Filled bags, 135 mm thick or more, arrive slightly askew on a belt conveyor. A guide along one side must lead them into the lane and keep them there.

- Datum: the head pulley's axis along the belt, the belt's upper face, and the belt's middle line.
- The guide's face stands 235 mm from the middle line.
- Two brackets hold it from behind, at 262 and 525 mm upstream. Each is 55 mm wide and ends 157.5 mm above the belt, with M8 threads 120.5 and 143.5 mm above the belt.
- Bags must be caught from 850 mm upstream, where they may be 25 mm out of line.
- A corner can push the upstream end outward with 150 N.
- Room ends 900 mm upstream and 40 mm downstream of the axis.
- 60 a year.

The upstream end is the hard part, because it overhangs the last bracket by almost 300 mm. A push of 150 N there makes 150 × 297.5 = 45 N m at the bracket's edge. A plain strip 120 × 3 mm would reach 248 MPa and bend for good. With a 22 mm lip folded outward along its top the stress falls to about 107 MPa, so 3 mm S235 is enough.

The straight part runs from 740 mm upstream to 20 mm past the axis. Its lower edge is 45.5 mm above the belt, below the mid-height of the thinnest bag, where the side bulges most.

Beyond it the flare runs straight on for 10 mm, then turns outward at 15° for 100 mm, which opens the lane by 27 mm at 850 mm upstream. This flare is 75 mm high and has no lip, so it folds from the same blank. Its root sees 147 MPa. Four 9 mm holes take the bracket screws.

The part in FreeCAD (millimetres):

```python
"""Belt far guide: x runs downstream from the head pulley's axis, y outward from the guide's face, z up from its lower edge, 45.5 above the belt."""

import math
import FreeCAD as App
import Part
from FreeCAD import Vector

GUIDE_H = 120
GUIDE_T = 3
GUIDE_LIP = 22
BELT_GUIDE_X = (-740, 20)
FLARE_L = 100
FLARE = 15
BELT_STRAPS = (-525, -262)
CLEAR = {5: 5.5, 6: 6.6, 8: 9, 10: 11, 12: 13.5, 16: 17.5, 20: 22}


def fold(start, bend, end, t, along):
    """Sheet t thick, lying to the left of the points and bent to the left with the inside radius t."""
    normal = Vector(along).normalize()
    left_a = normal.cross((bend - start).normalize())
    left_b = normal.cross((end - bend).normalize())
    inner, outer = t, 2 * t
    centre = bend + (left_a + left_b) * (outer / (1 + left_a.dot(left_b)))
    middle = (left_a + left_b).normalize()

    outer_a, outer_b = centre - left_a * outer, centre - left_b * outer
    inner_a, inner_b = centre - left_a * inner, centre - left_b * inner
    start_in, end_in = start + left_a * t, end + left_b * t
    edges = [
        Part.LineSegment(start, outer_a).toShape(),
        Part.Arc(outer_a, centre - middle * outer, outer_b).toShape(),
        Part.LineSegment(outer_b, end).toShape(),
        Part.LineSegment(end, end_in).toShape(),
        Part.LineSegment(end_in, inner_b).toShape(),
        Part.Arc(inner_b, centre - middle * inner, inner_a).toShape(),
        Part.LineSegment(inner_a, start_in).toShape(),
        Part.LineSegment(start_in, start).toShape(),
    ]
    return Part.Face(Part.Wire(edges)).extrude(along)


GUIDE_SCREWS = (75, 98)


def make_belt_far_guide():
    """The entry flares away from the lane."""
    x0, x1 = BELT_GUIDE_X
    guide = fold(
        Vector(x0, GUIDE_LIP, GUIDE_H),
        Vector(x0, 0, GUIDE_H),
        Vector(x0, 0, 0),
        GUIDE_T,
        Vector(x1 - x0, 0, 0),
    )
    flare = fold(
        Vector(x0 - 10 - FLARE_L, FLARE_L * math.tan(math.radians(FLARE)), 0),
        Vector(x0 - 10, 0, 0),
        Vector(x0, 0, 0),
        GUIDE_T,
        Vector(0, 0, GUIDE_H - 45),
    )
    holes = [
        Part.makeCylinder(CLEAR[8] / 2, GUIDE_T + 2, Vector(x, -1, z), Vector(0, 1, 0))
        for x in BELT_STRAPS
        for z in GUIDE_SCREWS
    ]
    return guide.fuse(flare).removeSplitter().cut(Part.makeCompound(holes))


result = make_belt_far_guide()
Part.show(result)
```
